Cables and air tubes enter a robot's moving arm through a swivel. This is its turning half. Heights are from the cover's top, which is level with the seat of the fixed aluminium half.

- Fixed half: 24 mm bore from −12 to 2.7 mm, with a 0.5 mm chamfer at its upper edge, then 34 mm up to 6.5 mm. Its rim, 42 mm across, ends at 28.5 mm.
- Two ball bearings in it, 25 mm bore and 28.8 mm inner rings, stacked from 6.5 to 20.5 mm. Two M3 set screws in the fixed half hold them down by the upper outer ring; their tips stand 17 mm from the axis, between 20.5 and 23.5 mm.
- On top, a conduit elbow with an M25 × 1.5 male thread, 11 mm long, and a 30 mm shoulder.
- Fourteen leads pass through and need a 20 mm bore. They twist by up to 142° each way and must not chafe on metal.
- A tug of 30 N can act 78 mm up.
- It must not lift out.
- 150 a year.

The leads rub wherever they twist, so the turning piece is also their liner. I turn it from acetal, which is smooth and kind to cable jackets. Its 20 mm bore continues in a tail, 23.4 mm across, that reaches 0.5 mm past the fixed half's lower end. No lead can touch the aluminium there.

The journal is 25.04 mm and presses lightly into both bearings. A 28 mm shoulder rests on the upper inner ring only, and a circlip under the lower bearing keeps the spindle from lifting out. The wall left at the circlip groove is just under 2 mm. A 30 N tug bends the journal under the shoulder with 30 × 57.5 = 1.7 N·m, about 2 MPa, so the thin wall is enough.

Above the fixed half, with a 0.5 mm gap, the head is 41 mm across. It covers the bearings from dust and leaves 8 mm of wall round the M25 thread, which is 12 mm deep to take the 11 mm stub.

The part in FreeCAD (millimetres):

```python
"""Swivel spindle."""

import FreeCAD as App
import Part
from FreeCAD import Vector

EDGE = 0.3
PRESS = 0.04
BEARING_6805 = (25, 28.8, 37, 7)
CLIP_25 = dict(groove=23.9, slot=1.3, t=1.2, lug=4.4, back=3, hole=2, gap=4.2, ear=4)  # DIN 471
SWIVEL_NECK = (42, 28.5)
SWIVEL_TOP = (41, 55)
SWIVEL_SEAT = 6.5
SPINDLE_TAIL = (23.4, 12.5)  # it lines the swivel's fixed half, so that the leads rub on plastic only
SPINDLE_BORE, FITTING_THREAD, FITTING_STUB, FINE_PITCH = 20, 25, 11, 1.5  # M25 x 1.5


def half_section(*corners):
    """Half of a turned piece, from corners (diameter, z) or (diameter, z, chamfer)."""
    spots, points = [Vector(c[0] / 2, 0, c[1]) for c in corners], []
    for k, corner in enumerate(corners):
        near = (spots[k - 1], spots[(k + 1) % len(spots)])
        points += [spots[k] + (other - spots[k]).normalize() * corner[2] for other in near] if len(corner) > 2 else [spots[k]]
    return Part.Face(Part.makePolygon(points + points[:1]))


SPINDLE_GROOVE, SPINDLE_ROOM = SWIVEL_SEAT - CLIP_25["slot"], FITTING_STUB + 5
SPINDLE_TAP = FITTING_STUB + 1

journal, shoulder, head, top = BEARING_6805[0] + PRESS, SWIVEL_SEAT + 2 * BEARING_6805[3], SWIVEL_NECK[1] + 0.5, SWIVEL_TOP[1]
core, (tail, tail_l), end = FITTING_THREAD - FINE_PITCH, SPINDLE_TAIL, SPINDLE_GROOVE - 3
profile = half_section((SPINDLE_BORE, -tail_l, 1), (tail, -tail_l, EDGE), (tail, end), (journal, end + 1), (journal, SPINDLE_GROOVE), (CLIP_25["groove"], SPINDLE_GROOVE), (CLIP_25["groove"], SWIVEL_SEAT),
                       (journal, SWIVEL_SEAT), (journal, shoulder), (BEARING_6805[1] - 0.8, shoulder), (BEARING_6805[1] - 0.8, head), (SWIVEL_TOP[0], head, EDGE), (*SWIVEL_TOP, 1),
                       (FITTING_THREAD, top), (FITTING_THREAD, top - SPINDLE_TAP), (core, top - SPINDLE_TAP), (core, top - SPINDLE_ROOM), (SPINDLE_BORE, top - SPINDLE_ROOM))
spindle = profile.revolve(Vector(0, 0, 0), Vector(0, 0, 1), 360)

result = spindle
Part.show(result)
```
